On a rover's white nylon shell, pairs of 2.9 mm tapping screws with 5.5 mm heads stand 22 mm apart along a panel's edge. At half of these places they also hold the foot of a thin steel bridge. That foot is 32 mm wide along the row of screws. Its flat part is 17 mm long, with the screws 6.5 mm from its free end and a bend at the other. This piece lies under the heads at every pair and spreads their pressure, so that nylon and foot are held evenly. Beyond the screws' clamping it sees only knocks and vibration, outdoors in dust. Sixteen a year.

What's wanted is in effect a double washer, so it stays a flat strip: 1 mm 5052-H32 sheet, laser-cut and painted.

The bridge's foot sets the width. With the screws 6.5 mm from its free end, a strip of 13 mm is centred on them, ends flush with the foot and stops 4 mm short of the bend. It therefore lies flat. Its length of 36 mm covers the foot's 32 mm with 2 mm over on each side.

Two 3.4 mm holes, 22 mm apart, give the 2.9 mm screws room for the spread of printed panels, and the 5.5 mm heads still cover them. The corners are rounded to 3 mm, since people handle the shell there. One pattern serves both kinds of place.

The part in build123d (millimetres):

```python
"""Edge strip."""

from functools import cache
from build123d import *

EDGE_STRIP = (13, 36, 1)
EDGE_STRIP_PITCH = 22
CLEAR = {2: 2.4, 2.5: 2.9, 3: 3.4, 4: 4.5, 5: 5.5}  # ISO 273 clearance holes


def lifted(spots, height):
    return [s * Pos(0, 0, height) for s in spots]


def holes(spots, d, depth):
    """Holes into the work, or out of it where depth is negative."""
    with Locations(*lifted(spots, -depth / 2)):
        Cylinder(d / 2, abs(depth), mode=Mode.SUBTRACT)


def rounded(plane, w, h, r, at=((0, 0),)):
    with BuildSketch(plane) as sketch:
        with Locations(*at):
            RectangleRounded(w, h, r)
    return sketch.sketch


EDGE_STRIP_SCREWS = [Pos(0, end * EDGE_STRIP_PITCH / 2) for end in (-1, 1)]


@cache
def make_edge_strip():
    with BuildPart() as strip:
        extrude(rounded(Plane.XY, *EDGE_STRIP[:2], 3), EDGE_STRIP[2])
        holes(EDGE_STRIP_SCREWS, CLEAR[3], -EDGE_STRIP[2])
    return strip.part


result = make_edge_strip()
```
